- Links two hinges to the hood of a lathe guard, and lets the hood be set nearer or further out.
- Datum: the hinge axis, at the middle of the hood's width.
- Hinge leaves lie on top, with M5 holes 16.5 mm in front of the axis and 44.5 and 77.5 mm to each side.
- The hinges stand on a rail, whose top is level with the plate's. Its front face is 3.5 mm in front of the axis, and the plate must stay clear of it.
- The hood, 203.2 mm wide, lies flat on top. Its four M6 holes are 82.6 mm apart across and 50.8 mm fore and aft. It needs three positions over about 100 mm, the first with its rear holes 61.5 mm from the axis.
- A key plate hangs below on two M4 screws, 25 mm to the right, 75 and 99 mm from the axis. Nothing may stand up under the hood there.
- A stop pushes up 36.5 mm from the axis with 1.8 kN when 100 N presses on the hood's front, 661 mm out.
- Coolant; 400 a year.

The plate works as a lever over the stop. There the hand's 100 N, 625 mm further out, gives 62 N m. On 203.2 mm of 3 mm sheet that is 205 MPa without counting the flange, and the weight beyond the stop adds about 40 MPa, so S355 leaves a margin for the higher stress close round the stop.

Four rows of 6.6 mm holes, 50.8 mm apart, take the hood's two rows in three positions, 101.6 mm in all. The plate is 292 mm long, so it still supports the hood in the outermost one.

The left edge is flanged down 22 mm to stiffen the sheet, with 10 mm rounded corners. The two M4 holes are countersunk to 9.2 mm, so their heads lie just below the surface and the hood can slide over them. The plate is cut by laser, bent once, countersunk and powder coated.

The model, in FreeCAD:

```python
"""Hinge plate.

The origin lies on the plate's top, at the middle of its rear edge: 7.5 mm in front of the hinge axis and 6.5 mm below it.
-y points forward. The constants' places in y count from the rail's front face, 3.5 mm in front of the axis.
"""

import math

import FreeCAD as App
import Part
from FreeCAD import Vector

SHEET, BEND_R, CORNER_R = 3, 6, 3  # 11 gauge low-carbon steel; the bending over the stop needs grade S355
CLEAR = {4: 4.5, 5: 5.5, 6: 6.6, 8: 9, 12: 13.5}  # clearance holes, ISO 273
RAIL_W = 80
GRID = 40
SLOT_Y = (GRID / 2, RAIL_W - GRID / 2)
WIDTH = 203.2
HINGE_X = 61
HINGE_PITCH = 33
AXIS_Y = SLOT_Y[0] - HINGE_PITCH / 2
LEAF_Y = AXIS_Y - HINGE_PITCH / 2
HINGE_SCREW_X = [side * HINGE_X + half * HINGE_PITCH for side in (-1, 1) for half in (-0.5, 0.5)]
PLATE_Y, PLATE_L, FLANGE, FLANGE_R, SPARE_X = -4, 292, 22, 10, 34.5
ROW_X, ROW_Y, ROW_PITCH, ROWS = 41.3, -58, 50.8, 4
DEPTH_HOLES = [(side * ROW_X, ROW_Y - row * ROW_PITCH) for row in range(ROWS) for side in (-1, 1)]
KEY_X = 25
KEY_Y = -83.5
SUNK_PITCH = 24  # the key plate's own two screws keep it in place in every depth position
SUNK_HOLE = 5
SUNK_D = 9.2
SUNK_SCREWS = [(KEY_X, KEY_Y + half * SUNK_PITCH) for half in (-0.5, 0.5)]


def bent_section(corners, radius, thickness):
    """The section of a strip with one square bend that lies to the left of its corners."""
    start, corner, end = [Vector(x, 0, z) for x, z in corners]
    u = (corner - start).normalize()
    v = (end - corner).normalize()
    center = corner + (v - u) * radius
    middle = (u - v) * math.sqrt(0.5)
    inner = radius - thickness

    outer_a, outer_b = center - v * radius, center + u * radius
    inner_a, inner_b = center - v * inner, center + u * inner
    start_in, end_in = start + v * thickness, end - u * thickness
    return Part.Face(Part.Wire([
        Part.LineSegment(start, outer_a).toShape(),
        Part.Arc(outer_a, center + middle * radius, outer_b).toShape(),
        Part.LineSegment(outer_b, end).toShape(),
        Part.LineSegment(end, end_in).toShape(),
        Part.LineSegment(end_in, inner_b).toShape(),
        Part.Arc(inner_b, center + middle * inner, inner_a).toShape(),
        Part.LineSegment(inner_a, start_in).toShape(),
        Part.LineSegment(start_in, start).toShape(),
    ]))


def hole(x, y, diameter):
    """A cutter through the sheet."""
    return Part.makeCylinder(diameter / 2, SHEET + 2, Vector(x, y, -SHEET - 1))


section = bent_section([(WIDTH / 2, 0), (-WIDTH / 2, 0), (-WIDTH / 2, -FLANGE)], BEND_R + SHEET, SHEET)
plate = section.extrude(Vector(0, -PLATE_L, 0))

# short edges at the free end of the sheet, then at the foot of the flange
plate = plate.makeFillet(CORNER_R, [
    e for e in plate.Edges if e.CenterOfMass.x > WIDTH / 2 - 0.01 and e.Length < PLATE_L / 2
])
plate = plate.makeFillet(FLANGE_R, [
    e for e in plate.Edges if e.CenterOfMass.z < -FLANGE + 0.01 and e.Length < PLATE_L / 2
])

holes = [hole(x, y - PLATE_Y, CLEAR[6]) for x, y in DEPTH_HOLES]
holes += [hole(x, LEAF_Y - PLATE_Y, CLEAR[5]) for x in (*HINGE_SCREW_X, -SPARE_X, SPARE_X)]
holes += [hole(x, y - PLATE_Y, SUNK_HOLE) for x, y in SUNK_SCREWS]
plate = plate.cut(holes)

sink_depth = (SUNK_D - SUNK_HOLE) / 2  # 90 degree countersink
plate = plate.cut([
    Part.makeCone(SUNK_HOLE / 2, SUNK_D / 2, sink_depth, Vector(x, y - PLATE_Y, -sink_depth))
    for x, y in SUNK_SCREWS
])

result = plate.removeSplitter()
Part.show(result)
```
